This is the turning body of a chain tensioner. Two Tr20x4 screws, one right-handed and one left-handed, enter from opposite ends and carry up to 48 kN. We make 20,000 a year.

All positions are from the barrel's middle. The screws' tips meet there when wound in, and each must then travel out at least 90 mm. Their threads end 129 mm from the tip. A 5 x 22 mm dowel crosses each screw 4 mm from its tip to stop it coming out, and can only be fitted once the screw is inside.

A ratchet wheel with a 33.3 mm bore and a 19 mm wide hub sits centrally. Two 6 mm spring pins on its mid-plane pass 134 N·m to the barrel. Handle cheeks with 33.8 mm bores turn on the barrel from 10 to 18 mm each side. Rain gets in. The shop has no swaging machine.

Without a swager, thread and body could be cut from one thick C45 tube, but the chamber can't be bored that way in series. A bar that passes the 16 mm ends and cuts 24 mm is at most 12 mm thick, and 127 mm deep it overhangs more than ten times that; steel bars chatter beyond about four. So the barrel is a 33 x 4.5 mm tube of weldable E355, 216 mm long, with 19 mm S355 ends, each centred by a further 5 mm long spigot, butt-welded through the full wall, dressed flush and then threaded. The model below shows it welded, as one solid. The welds' 403 mm² see 119 MPa at 48 kN. Cold-drawn to 33 mm, the tube fits the wheel and cheeks with the rest of its outside untouched.

At 254 mm long, each half stops 2 mm short of the end of the screw's thread. Each end has 24 mm of thread, spigot included, which leaves 127 − 24 − 6.5 = 96.5 mm of travel, still over 90 mm. Between the threads a 24 mm chamber lets the 22 mm dowels turn, and its ends stop them. 

Cross holes 12 mm either side of the middle let the dowels in, and the cheeks and hub then cover them. The dowel faces the hole every half turn, so it can be 1 mm off along the barrel; 7.5 mm holes allow 1.25 mm and spare us timing the threads. They also drain water, and leave 335 mm² beside them, or 143 MPa at 48 kN. A central 6 mm cross hole takes the wheel's pins.

The model, in CadQuery:

```python
"""Barrel: a tube with an end welded to each side, then threaded."""

from math import radians, tan
import cadquery as cq

THREAD_D, PITCH, FLANK = 20, 4, 15
NUT_BORE = 16
NUT_D = 20.5
GROOVE_FLOOR = 1.4
BARREL_L, BARREL_D, CHAMFER = 254, 33, 1
CHAMBER_D, END_L, SPIGOT_L, NUT_EDGE = 24, 19, 5, 0.5  # each welded end is centred in the tube by its spigot
NUT_L = END_L + SPIGOT_L  # 24 of thread in each end leaves each screw 96.5 of travel
ACCESS_AT, ACCESS_D = 12, 7.5  # cross holes under the cheeks, which let water out, and the stop pins in wherever the thread starts
NECK = 35.5
SCREW_L = 164.5
THREAD_TURNS = 34
TEETH = 16
TOOTH = 360 / TEETH
MESH = 1.5 * TOOTH  # angle of the wheel's pins about the barrel's axis, from x toward -y
CROSS_D = 6
CROSS_TILT = MESH
THREAD_START, NUT_TURNS = SCREW_L - NECK - THREAD_TURNS * PITCH, NUT_L // PITCH + 4
NUT_START = THREAD_START + PITCH / 2 + (BARREL_L / 2 - NUT_L) // PITCH * PITCH


def slope(angle):
    return tan(radians(angle))


def thread_groove(floor_d, mouth_d, hand, start, turns):
    """The turns of a trapezoidal groove along z, which begins on +x at start."""
    floor = GROOVE_FLOOR / 2
    mouth = floor + abs(mouth_d - floor_d) / 2 * slope(FLANK)
    helix = cq.Wire.makeHelix(PITCH, PITCH, THREAD_D / 2, lefthand=hand < 0)
    turn = (
        cq.Workplane("XZ")
        .polyline([(floor_d / 2, -floor), (mouth_d / 2, -mouth), (mouth_d / 2, mouth), (floor_d / 2, floor)])
        .close()
        .sweep(helix, isFrenet=True)
    )
    return [turn.translate((0, 0, start + k * PITCH)) for k in range(turns)]


end, r, bore = BARREL_L / 2, BARREL_D / 2, NUT_BORE / 2
barrel = (
    cq.Workplane("XZ")
    .polyline([(r, 0), (r, end - CHAMFER), (r - CHAMFER, end), (bore + NUT_EDGE, end), (bore, end - NUT_EDGE),
               (bore, end - NUT_L), (CHAMBER_D / 2, end - NUT_L), (CHAMBER_D / 2, 0)])
    .close()
    .revolve(360, (0, 0, 0), (0, 1, 0))
    .mirror("XY", union=True)
)
for hand, flip in ((-1, 0), (1, 180)):
    for turn in thread_groove(NUT_D, NUT_BORE - 1, hand, NUT_START, NUT_TURNS):
        barrel = barrel.cut(turn.rotate((0, 0, 0), (0, 1, 0), flip))

access_holes = (
    cq.Workplane("XZ")
    .pushPoints([(0, -ACCESS_AT), (0, ACCESS_AT)])
    .circle(ACCESS_D / 2)
    .extrude(BARREL_D, both=True)
)
cross_hole = (
    cq.Workplane("YZ")
    .circle(CROSS_D / 2)
    .extrude(BARREL_D, both=True)
    .rotate((0, 0, 0), (0, 0, 1), -CROSS_TILT)
)

result = barrel.cut(access_holes).cut(cross_hole)
```
